Two panel couplers join a robot's inner harness to its supply cables, and need a mount that hangs from the base's deck by two M6 threads 44 mm apart. The coupler bodies are 66 × 27 and 56 × 14 mm, with flanges 72 × 31 and 62 × 18 mm; they reach 16 and 11 mm behind the panel's front face, and their latches grip a panel 4 mm thick. There is 109 mm of height under the deck, a plug may be pushed home with 100 N, and the mount is screwed up with its couplers already in place. Yearly need: 400.

The latches fix the sheet at 4 mm. I cut it from S355 by laser, bend it once and zinc plate it.

The couplers sit one above the other, centred 42 and 74 mm from the deck, in windows 0.4 mm larger than their bodies. Their flanges stay 7.5 mm apart, and the leg ends at 92 mm, inside the height allowed.

The leg's face stands 23 mm from the screws. The large coupler reaches back 16 mm, which leaves 7 mm to the screw's centre, so a 5 mm radius head and its key can pass.

A width of 76 mm leaves 4.8 mm of steel on each side of the large window, the weakest place. A 100 N push on the far coupler gives 100 × 45.7 / (9.6 × 4² / 6) = 178 MPa there, half the yield.

The part in CadQuery (millimetres):

```python
"""Connector bracket, drawn upside down: the deck is at z = 0, and the origin lies midway between its two threads."""

import cadquery as cq

CLEAR = {3: 3.4, 4: 4.5, 5: 5.5, 6: 6.6, 8: 9, 10: 11, 12: 13.5, 16: 18}
TIE_T = 4
TIE_BEND = 4

CONNECTOR_SCREWS = [(-75, 22), (-75, -22)]


def angle_bracket(width, heel, toe, height):
    """Bent strip: the foot lies on z = 0 from -heel to toe, where the leg stands up."""
    outer = TIE_BEND + TIE_T
    return (
        cq.Workplane("XZ")
        .moveTo(-heel, 0)
        .lineTo(toe - outer, 0)
        .tangentArcPoint((toe, outer), relative=False)
        .lineTo(toe, height)
        .lineTo(toe - TIE_T, height)
        .lineTo(toe - TIE_T, outer)
        .tangentArcPoint((toe - outer, TIE_T), relative=False)
        .lineTo(-heel, TIE_T)
        .close()
        .extrude(width / 2, both=True)
    )


CONNECTOR_BRACKET = (76, 8, 23, 92)  # width, heel, toe, height
COUPLER = {"Main power socket": (42, 66, 27), "Power socket": (74, 56, 14)}  # spot, width, height
COUPLER_PLAY = 0.4

bracket = (
    angle_bracket(*CONNECTOR_BRACKET)
    .copyWorkplane(cq.Workplane("XY"))
    .pushPoints([(0, y) for _, y in CONNECTOR_SCREWS])
    .circle(CLEAR[6] / 2)
    .cutBlind(TIE_T)
)
for spot, width, height in COUPLER.values():
    window = (
        cq.Workplane("YZ")
        .center(0, spot)
        .rect(width + COUPLER_PLAY, height + COUPLER_PLAY)
        .extrude(CONNECTOR_BRACKET[2])
    )
    bracket = bracket.cut(window)

result = bracket
```
